Design the showpiece length of pipe on the base of a toy robot arm, which should pass for armoured metal hose. It threads over a straight cross-shaped axle, 4.75 mm across, and fills the space between two round pipe corners, 7.8 mm in diameter, whose end faces are 40.2 mm apart. The axle carries everything, so the pipe only has to survive fingers indoors. One goes in each kit, 20,000 a year.

The axle does the holding, so the pipe can be a loose sleeve: 39.8 mm long, with 0.4 mm of end play, and a plain round bore of 4.9 mm at its middle.

The bore decides the tooling. One core pulled through the whole length would have to taper to 5.7 mm at its thick end and leave 0.7 mm of wall. Two cores that meet in the middle open it to only 5.3 mm at each end, and the wall stays above 0.9 mm.

Sixteen ribs at 2.5 mm pitch give the hose look. They rise 0.5 mm from a 7.2 mm body to 8.2 mm, slightly proud of the corners beside them. Each is 2 mm wide at its foot and 1 mm at its crest, and the sloped flanks let it leave a tool parted along the axis. It is ABS, sprayed silver.

The part in CadQuery (millimetres):

```python
"""Silver ribbed pipe."""

import math
import cadquery as cq

M = 8  # one module: the hole pitch
BEAM_T = 7.8
HOLE_D = 4.9
END_PLAY = 0.1  # each element ends this far short of its module
SLEEVE_D = 7.2
DRAFT = 0.6
PIPE_RIB = 2.5


def lean(depth):
    return depth * math.tan(math.radians(DRAFT))


def turned(profile):
    """A body of revolution about Z from its (radius, z) profile."""
    return cq.Workplane("XZ").polyline(profile).close().revolve(360, (0, 0, 0), (0, 1, 0))


half, bore = 2.5 * M - END_PLAY, HOLE_D / 2
crest, root = BEAM_T / 2 + 0.2, SLEEVE_D / 2
ribs = [p for k in range(round(5 * M / PIPE_RIB)) for z in [(k + 0.5) * PIPE_RIB - 2.5 * M] for p in ((root, z - 1), (crest, z - 0.5), (crest, z + 0.5), (root, z + 1))]

result = turned([(bore + lean(half), -half), (root, -half), *ribs, (root, half), (bore + lean(half), half), (bore, 0)])
```
